A drone's satellite receiver, which contains a compass, stands on a small mast that folds back for transport. We need the moving half of the mast's hinge. Heights are from the hinge pin's axis.

- The fixed fork is 9 mm across, with a 3.15 mm slot and a 2 mm pin. Its top is at 4.6 mm and its slot's floor at -3 mm. On the side the mast folds toward, the top is rounded to a 4.6 mm radius about the pin, so that a shoulder can swing past.
- Upright, the part rests on the fork's top. Folded 90 degrees, it rests on the slot's floor.
- A locking nut, 9.2 mm bore, pushes down at 6.2 mm with a lip of 6.2 mm bore.
- The mast rod starts at 6.2 mm. It is 6 mm across, with a 4 mm hole 15 mm deep, for bonding.
- The receiver's base is at 94 mm.
- Side load: 5 N at 102 mm, with rotor vibration; folded at every flight.
- 120 a year.

Everything here is small, and the hinge works at every flight. I turn the stem from 420 stainless, mill the tongue and harden it to 45 HRC, so that pin and fork don't wear a 3 mm tongue. 420 is magnetic. The stem ends 74 mm below the receiver and folds with it, so the compass sees a constant offset that calibration can remove.

The tongue is 6 mm wide, so folded it lies on the slot's floor, 3 mm from the pin. The 2.2 mm pin hole is loose, which lets the shoulder seat on the fork instead of hanging on the pin. The shoulder is 9 mm across and 1.6 mm thick, and fills the space up to the nut's lip.

The spigot is 3.9 mm by 14 mm and leaves 0.05 mm all round for adhesive. At its root the side load gives 5 x 96 / 5.82 = 82 MPa, low for hardened steel under vibration.

CAD program (OpenSCAD, mm):

```openscad
// Mast stem. From the pivot.

$fn = 96;

LEAD_IN = 0.5;
MAST_FORK_D = 9;
MAST_KNUCKLE = 4.6;
MAST_PIN_RUN = 2.2;
MAST_TONGUE_D = 6;
MAST_TONGUE_W = 3;
MAST_TONGUE_TIP = 2.4;
MAST_SHOULDER_T = 1.6;
MAST_SPIGOT_D = 3.9;
MAST_SPIGOT_L = 14;

shoulder = MAST_KNUCKLE + MAST_SHOULDER_T;
spigot = MAST_SPIGOT_D / 2;
eps = 0.01;

// Round tongue with a tapered tip, flattened to fit the fork.
module tongue() {
    intersection() {
        rotate_extrude()
            polygon([
                [0, -MAST_TONGUE_TIP],
                [MAST_TONGUE_D / 4, -MAST_TONGUE_TIP],
                [MAST_TONGUE_D / 2, 0],
                [MAST_TONGUE_D / 2, MAST_KNUCKLE + eps],
                [0, MAST_KNUCKLE + eps]
            ]);
        cube([MAST_FORK_D, MAST_TONGUE_W, 2 * MAST_FORK_D], center = true);
    }
}

module shoulder_and_spigot() {
    rotate_extrude()
        polygon([
            [0, MAST_KNUCKLE],
            [MAST_FORK_D / 2, MAST_KNUCKLE],
            [MAST_FORK_D / 2, shoulder],
            [spigot, shoulder],
            [spigot, shoulder + MAST_SPIGOT_L - LEAD_IN],
            [spigot - LEAD_IN, shoulder + MAST_SPIGOT_L],
            [0, shoulder + MAST_SPIGOT_L]
        ]);
}

module stem() {
    difference() {
        union() {
            tongue();
            shoulder_and_spigot();
        }
        rotate([90, 0, 0])
            cylinder(d = MAST_PIN_RUN, h = MAST_FORK_D, center = true);
    }
}

stem();
```
